This replaceable lining lets an aluminium socket swing on a hardened 9.90 mm steel ball, without grease, above open food. Its seat is 12 mm across with a 5 mm corner at the back and a 2 mm hole through the middle of its floor; from the ball's centre the floor lies 6 mm behind and the mouth 1 mm in front, and the ball must go in and out freely while springs hold it there with 0.02 to 0.08 mm of play. The load comes from the side, up to 450 N at work and 750 N in a jam; 1,200 are needed a year besides spares, and a fitter changes them by hand.

Dry running against steel calls for a bearing plastic: acetal, in a grade filled with PTFE. It is turned on the end of a bar, and a ball mill of the right size plunges the cup, so the bore comes from one accurate tool.

The outside is 12.05 mm, 0.05 mm tight in its seat. A thumb can press it home, and a pin from behind can push it out. The fit closes the 10 mm mouth to about 9.95 mm, which leaves 0.05 mm for the ball.

The cup covers half the ball and then runs on straight for 1 mm, so nothing snaps and side force bears behind the rim. The ball curves away from that skirt, so only the half ball's projected area counts: 39 mm², on which 450 N gives about 11.5 MPa on average. Near the ball's equator, about 1 mm behind the rim, the lining is loaded far more and beds in when new. The wall is about 1 mm at the land and at the floor.

The model, in OpenSCAD:

```openscad
// Liner. The ball's centre is the origin, and the cup opens toward +z. A thumb presses it home, and the ball keeps it there. It runs dry.

$fn = 96;

BALL_D = 10;
LINER_D = 12;
LINER_L = 6;
LINER_CORNER = 5;
LINER_PRESS = 0.05;
SKIRT = 1;          // the cup runs on straight past the ball's equator, so the side force bears clear of the rim
RIM_BREAK = 0.15;

eps = 0.01;

// Half the section of a hole that goes down from z = 0, with a lead-in at its mouth.
module seat(d, depth, lead) {
    polygon([
        [-eps, eps],
        [d / 2 + lead, eps],
        [d / 2 + lead, 0],
        [d / 2, -lead],
        [d / 2, -depth],
        [-eps, -depth]
    ]);
}

// Half the section of the liner's outside: a land, a round corner and a flat floor.
module liner_back(d) {
    steps = $fn / 4;
    corner = [
        for (i = [0 : steps])
            let (a = -90 + 90 * i / steps)
            [d / 2 - LINER_CORNER + LINER_CORNER * cos(a),
             -LINER_L + LINER_CORNER + LINER_CORNER * sin(a)]
    ];
    polygon(concat([[0, SKIRT], [0, -LINER_L]], corner, [[d / 2, SKIRT]]));
}

rotate_extrude()
    difference() {
        liner_back(LINER_D + LINER_PRESS);
        circle(d = BALL_D);
        translate([0, SKIRT])
            seat(BALL_D, SKIRT, RIM_BREAK);
    }
```
